Under the carriage of a robot track a pinion runs in a rack. We need a guard that keeps fingers and dirt out and also holds the brush that oils the rack.

Datum: pinion axis and carriage underside. x points away from the rack, y along it, depth is downward; all in mm. The pinion is 66 across, 13 to 43 deep, and can be shifted 1.5 either way in x. The rack's tips are at x −27, its top 15 deep. The bed's edge is at x −20, its top 45 deep. A side panel stands at x 43. At y −90 a frame round the bed closes the carriage's end. Over the pinion the carriage has a window that reaches 41.5 each way in x and 40 in y, its corners rounded to 10. There are two M6 threads at x 10, y ±62. Oil comes down through the carriage at x 22, y 88. The brush has a hollow 10 mm stem and points at the rack at y 88, 30 deep, its shoulder at x 8.

Loads are the brush's drag and knocks. Grease, solvent and paint mist are present; the place is explosion zone 1, gas group IIB. 200 a year.

A cup, a shield along the rack, a brush holder and an oil passage would be four pieces in sheet metal. Printed in PA12 powder they are one, without a mould, and PA12 stands up to grease and solvent. Plain PA12 takes a static charge, though, and seen at a slant from below the guard shows about 166 cm², where zone 1 allows 100 for group IIB. So it is printed in a static-dissipative PA12, under 1 GΩ across its surface, and earthed through its screws, whose washers and threads stay free of paint.

- **Cup.** 4 mm walls, open toward the rack. Inside it reaches 37 mm from the axis, so the pinion keeps 2.5 mm when shifted fully. Its floor starts 47 mm deep, 4 mm under the pinion. Outside it ends at x 41, 2 mm from the side panel. Its round corners alone don't cover the carriage's window: at the two corners away from the rack, gaps of up to 8 mm would let dirt in over the rim. So the foot runs out to x 41 as well, which leaves a slit of 0.5 mm.
- **Shield.** A 4 mm wall runs along the rack both ways. At x −17 it hangs 3 mm beside the bed's edge and 6 mm past its top, which closes the direct way in. If it ended at the brush, a hand that comes up beyond it between bed and panel could reach the nip, at y 19, about 80 mm in through the 15 mm gap over the rack. ISO 13857 asks for 120 mm, so wall and foot run on to y 140, which makes it 121. The brush's 27 mm head goes in through a 29 mm hole in the wall. Round its 25 mm bristles a ring of 2 mm stays open, too narrow for a finger.
- **Brush post.** A 10.2 mm bore, 16 mm deep, takes the stem. A 5 mm oil hole comes down from the top face and meets it behind the stem.
- **Foot.** 6 mm thick, with plain holes for the two M6 screws. Wide washers spread their load on the plastic.

The model, in CadQuery:

```python
"""Pinion guard, of static-dissipative PA12. A cup under the carriage, open toward the rack, with a wing along it each way and a post for the brush. z is the depth under the carriage, so the guard is drawn upside down"""

import cadquery as cq

MOUNT_Z = 408.5  # mounting face above the floor: bed, runner blocks and carriage plate
CLEARANCE = {6: 6.6}

SLEEPER_T = 18
BEAM_H = 300
BED_T = 21.5
BED_Z = SLEEPER_T + BEAM_H + BED_T
PLATE_T = 24
RACK_H = 30
GUARD_FOOT = 6
GUARD_SCREWS = [(10, -62), (10, 62)]
BRUSH, BRUSH_STEM = (8, 88, MOUNT_Z - PLATE_T - BED_Z - RACK_H / 2), 10
OIL_WAY = (22, BRUSH[1])
WING_END, BRUSH_HOLE = 140, 29  # the wing ends 121 mm from the nip, out of a hand's reach; the brush's 27 mm head passes through its hole

u, v, w = BRUSH

guard = (
    cq.Workplane("XY")
    .polyline([(-17, -85), (-13, -85), (-13, -41), (41, -41), (41, 41), (-13, 41), (-13, WING_END), (-17, WING_END)])
    .close()
    .extrude(51)
    .edges("|Z").edges(">X").fillet(30)
    .edges(cq.selectors.BoxSelector((-14, -42, 0), (-12, 42, 51))).fillet(3)
)

# covers the corners of the carriage's window
foot = (
    cq.Workplane("XY", origin=(-15, -74, 0))
    .box(41 + 15, WING_END + 74, GUARD_FOOT, centered=False)
    .edges("|Z").fillet(1)
)
post = (
    cq.Workplane("XY", origin=(u, v, 0))
    .box(22, 24, w + 12, centered=(False, True, False))
    .edges("|Z").fillet(3)
)
guard = guard.union(foot).union(post)

oil_way = cq.Workplane("XY").center(*OIL_WAY).circle(5 / 2).extrude(w + 2)
stem = cq.Workplane("YZ", origin=BRUSH).circle((BRUSH_STEM + 0.2) / 2).extrude(16)
brush_hole = cq.Workplane("YZ", origin=(-18, v, w)).circle(BRUSH_HOLE / 2).extrude(6)
guard = guard.cut(oil_way).cut(stem).cut(brush_hole)

pocket = (
    cq.Workplane("XY", origin=(-18, 0, 0))
    .box(37 + 18, 74, 47, centered=(False, True, False))
    .edges("|Z").edges(">X").fillet(26)
)
screw_holes = cq.Workplane("XY").pushPoints(GUARD_SCREWS).circle(CLEARANCE[6] / 2).extrude(GUARD_FOOT + 1)

result = guard.cut(pocket).cut(screw_holes)
```
